The rear right arm of a 101 kg drone folds forward for transport. Please design the fixed half of its hinge; 30,000 a year.

Datum: the side beam's outer face at mid-height, u forward along the beam, v up, w outboard. The beam is 60 high, with 6.6 mm holes at (7.0, 18.7), (13.3, -18.7) and (134.9, ±19).

The arm's rim, 56 x 68 outside with 3.5 walls, is centred at (0, 0, 41) and faces (-0.59, -0.11, 0.80). From that centre, x out along the arm and y toward the nose:
- 10 mm fold pin at (-14, 44), in flanged bushes of 12 outside with 1 mm flanges, between arm lugs 52.1 apart
- 8 mm catch pin at (-12, -54), for a hook 16 thick
- 5 mm lock sensor at (-7, -28), facing the latch

Both pins point along (-0.30, 0.95, -0.09). Cables and a hose pass through the middle. Full thrust is 450 N upward, 731 mm out. Expect rain and fertiliser.

The odd angles between beam, arm and pin would take a lot of milling from solid, so I die-cast it in A380 and machine only what mates. The die opens along the arm, with 1.5 degrees of draft, and forms the hollow box and its 36 x 26 cable way.

A foot 133 x 60 and 5 thick spreads the load along the beam. Full thrust tips it with 281 N m (450 N x 624 mm). If one lower bolt took all of that over 48.7 mm, it would see 5.8 kN; an M6 in A2-70 stainless holds about 9.

The knuckle is milled to 50 high. With two 1 mm flanges it leaves 0.1 in the arm's lugs. Its bore is cored from both ends, then reamed to 12 for the bushes. A pocket behind it avoids a thick lump of metal. Two ears, 16.8 apart, hold the catch pin and leave 0.4 on each side of the hook.

CAD program (FreeCAD, mm):

```python
"""Rear right root.

The origin is the centre of the arm's rim, not the datum on the beam: x out along the arm, y toward the nose, z up along the pins.
It is built as the left root, then mirrored.
"""

import FreeCAD as App
import Part
from FreeCAD import Vector
from math import cos, radians, sqrt, tan

X, Y, Z = Vector(1, 0, 0), Vector(0, 1, 0), Vector(0, 0, 1)
BOTH = (1, -1)
CLEAR = {3: 3.4, 4: 4.5, 5: 5.5, 6: 6.6, 8: 8.2}
CAST_DRAFT = 1.5
BEAM_Z, BEAM_SLOPE, BEAM_OUT = 530, 9.5, 190
BEAM_H = 60
CROSS_X = -269
CROSS_PORT = 19
FOLD_PITCH, FOLD_ROLL = 8, 5
HINGE_AT = (-279, 231, 577)
ARM_AZIMUTH = 127.5
HINGE_HAND = -1
HINGE_W, HINGE_H, HINGE_R, HINGE_WALL = 56, 68, 9, 3.5
HINGE_PIN = (-14, 44)
KNUCKLE_R = 11
KNUCKLE_Z = 25
KNUCKLE_CUT = (34.5, 60, 27, 10)
BUSH = (10, 12, 12, 18, 1)  # bore, outside, length, flange, its thickness
ROOT_PLATE, ROOT_FLOOR, ROOT_SPAN, ROOT_BOLT = 5, 6.5, (-268, -135), -148
CATCH_PIN = (-12, -54)
LATCH_LUG = (8.4, 15)
SENSOR_X = -7
CATCH_D = 8
BEAM = App.Placement(Vector(0, 0, BEAM_Z), App.Rotation(Y, BEAM_SLOPE))


def facing(at, z_dir, x_dir):
    return App.Placement(at, App.Rotation(x_dir, z_dir.cross(x_dir), z_dir, "ZXY"))


def across(x, y=0):
    """A place square to the arm, with its x along y."""
    return facing(Vector(x, y, 0), X, Y)


def beam_z(x, above=0):
    """Height at x of the plane that lies so far above the side beams' axis."""
    return BEAM_Z - x * tan(radians(BEAM_SLOPE)) + above / cos(radians(BEAM_SLOPE))


def arm_frame():
    """On the hinge's mating face: x along the arm, z along the fold pin."""
    turn = App.Rotation(X, FOLD_ROLL) * App.Rotation(Y, -FOLD_PITCH) * App.Rotation(Z, ARM_AZIMUTH)
    return App.Placement(Vector(*HINGE_AT), turn)


def prism(points, along):
    return Part.Face(Part.makePolygon(points + points[:1])).extrude(along)


def panel(w, h, radius, frame):
    """The wire of a rounded rectangle."""
    a, b, r = w / 2, h / 2, radius
    k = r * (1 - cos(radians(45)))
    p = [Vector(x, y, 0) for x, y in (
        (r - a, -b), (a - r, -b), (a - k, k - b),
        (a, r - b), (a, b - r), (a - k, b - k),
        (a - r, b), (r - a, b), (k - a, b - k),
        (-a, b - r), (-a, r - b), (k - a, k - b))]
    edges = []
    for i in (0, 3, 6, 9):
        edges.append(Part.LineSegment(p[i], p[i + 1]).toShape())
        edges.append(Part.Arc(p[i + 1], p[i + 2], p[(i + 3) % 12]).toShape())
    return Part.Wire(edges).transformed(frame.toMatrix())


def loft(a, b):
    return Part.makeLoft([a, b], True, True)


def keep_above(shape, frame):
    """The part of a shape on the +z side of a place."""
    half = Part.makeBox(1200, 1200, 600, Vector(-600, -600, 0))
    return shape.common(half.transformed(frame.toMatrix()))


def cross_bolts():
    return [Vector(CROSS_X, 0, beam_z(CROSS_X) + s * CROSS_PORT) for s in BOTH]


def root_bolts():
    return [BEAM.multVec(Vector(ROOT_BOLT, 0, s * CROSS_PORT)) for s in BOTH]


def root_seat(lift=0):
    """The left side beam's outer face in the arm's frame, with x along the beam."""
    return arm_frame().inverse() * BEAM * facing(Vector(0, BEAM_OUT + lift, 0), Y, X)


def lug(points, corner, radius, z0, z1, parting):
    """A plate between two heights, drafted along x from the parting, and its twin below."""
    plate = prism([Vector(x, y, z0) for x, y in points], Z * (z1 - z0))
    middle = Vector(*points[corner], (z0 + z1) / 2)
    plate = plate.makeFillet(radius, [e for e in plate.Edges if (e.CenterOfMass - middle).Length < 0.01])
    tip = max(x for x, y in points)
    lean = (tip - parting) * tan(radians(CAST_DRAFT))
    edge = [(parting, z0), (tip, z0 + lean), (tip, z1 - lean), (parting, z1)]
    plate = plate.common(prism([Vector(x, -100, z) for x, z in edge], Y * 200))
    return [plate, plate.mirror(Vector(0, 0, 0), Z)]


def root_casting():
    hand, depth, grow = HINGE_HAND, 95, 95 * tan(radians(CAST_DRAFT))
    (pin_x, pin_y), (catch_x, catch_y) = HINGE_PIN, CATCH_PIN
    seat, (s0, s1) = root_seat(), ROOT_SPAN

    w, h = HINGE_W - 2 * HINGE_WALL, HINGE_H - 2 * HINGE_WALL
    room = loft(panel(w, h, 6, across(0)), panel(w - grow, h - grow, 5, across(-depth)))
    room = keep_above(room, root_seat(ROOT_FLOOR))

    # The knuckle's round nose runs into its flat front at x = -5
    nose_y = pin_y - sqrt(KNUCKLE_R ** 2 - (-5 - pin_x) ** 2)
    p = [Vector(x, hand * y, -HINGE_H) for x, y in (
        (pin_x, pin_y + KNUCKLE_R), (pin_x + KNUCKLE_R, pin_y), (-5, nose_y),
        (-5, 26), (-depth, 26), (-depth, pin_y + KNUCKLE_R + grow))]
    profile = Part.Wire([Part.Arc(p[0], p[1], p[2]).toShape()]
                        + [Part.LineSegment(a, b).toShape() for a, b in zip(p[2:], p[3:] + p[:1])])
    knuckle = Part.Face(profile).extrude(Z * (2 * HINGE_H))
    z = KNUCKLE_Z + 0.1
    wedge = [(0, z), (-depth, z + grow), (-depth, -z - grow), (0, -z)]
    knuckle = knuckle.common(prism([Vector(x, -100, z) for x, z in wedge], Y * 200))

    part = loft(panel(HINGE_W, HINGE_H, HINGE_R, across(0)),
                panel(HINGE_W + grow, HINGE_H + grow, HINGE_R + 1, across(-depth)))
    part = keep_above(part.fuse(knuckle), seat)

    foot = App.Placement(seat.multVec(Vector((s0 + s1) / 2, 0, 0)), seat.Rotation)
    normal = seat.Rotation.multVec(Z)
    face = App.Placement(foot.Base + X * (ROOT_PLATE / normal.x), foot.Rotation)
    plate = loft(panel(s1 - s0, BEAM_H, 10, foot), panel(s1 - s0 - 0.3, BEAM_H - 0.3, 9.85, face))

    back = catch_x - 9
    ear = [(-1, -26), (-1, catch_y - 8), (back, catch_y - 9), (back, -26)]
    lugs = lug([(x, hand * y) for x, y in ear], 1, 7, *LATCH_LUG, back)
    part = part.multiFuse([plate] + lugs).removeSplitter()

    part = part.cut(room)
    for y, x0, w, h in ((0, 0, 36, 26), (hand * (pin_y - 3), pin_x - 10, 21, 41)):  # cable way, and the core behind the knuckle
        taper = grow * (1 if y else -1)
        part = part.cut(loft(panel(w, h, 5, across(x0, y)), panel(w + taper, h + taper, 5, across(-depth, y))))
    inset = 16 * tan(radians(CAST_DRAFT))
    return part.cut(loft(panel(5.4, 41, 2, across(-4, hand * 31.4)),
                         panel(5.4 - 2 * inset, 41 - 2 * inset, 2 - inset, across(-20, hand * 31.4))))


def root_bores():
    hand, home = HINGE_HAND, arm_frame().inverse()
    bores = [Part.makeCylinder(CLEAR[6] / 2, t + 1, home.multVec(p + Y * (BEAM_OUT + t)), home.Rotation.multVec(Y * -1))
             for bolts, t in ((cross_bolts(), ROOT_FLOOR), (root_bolts(), ROOT_PLATE)) for p in bolts]
    return bores + [
        Part.makeCylinder(BUSH[1] / 2, 2 * KNUCKLE_Z + 2, Vector(HINGE_PIN[0], hand * HINGE_PIN[1], KNUCKLE_Z), Z * -1),
        Part.makeCylinder(CATCH_D / 2, 2 * LATCH_LUG[1] + 2, Vector(CATCH_PIN[0], hand * CATCH_PIN[1], LATCH_LUG[1]), Z * -1),
        Part.makeCylinder(5 / 2, 8, Vector(SENSOR_X, -hand * (HINGE_W / 2 + 0.5), 0), Y * hand)]


def knuckle_slot(side):
    """The cutter's path over one end of the knuckle."""
    y0, y1, depth, cutter = KNUCKLE_CUT
    r, z = cutter / 2, side * (KNUCKLE_Z + cutter / 2)
    a, b = sorted((HINGE_HAND * y0, HINGE_HAND * y1))
    profile = Part.Wire([
        Part.LineSegment(Vector(0, a, z - r), Vector(0, b, z - r)).toShape(),
        Part.Arc(Vector(0, b, z - r), Vector(0, b + r, z), Vector(0, b, z + r)).toShape(),
        Part.LineSegment(Vector(0, b, z + r), Vector(0, a, z + r)).toShape(),
        Part.Arc(Vector(0, a, z + r), Vector(0, a - r, z), Vector(0, a, z - r)).toShape()])
    return Part.Face(profile).extrude(X * -depth)


def hinge_root():
    part = root_casting()
    for tool in [knuckle_slot(s) for s in BOTH] + root_bores():
        part = part.cut(tool)
    return part.removeSplitter()


piece = hinge_root()

result = piece.mirror(Vector(0, 0, 0), Y)
Part.show(result)
```
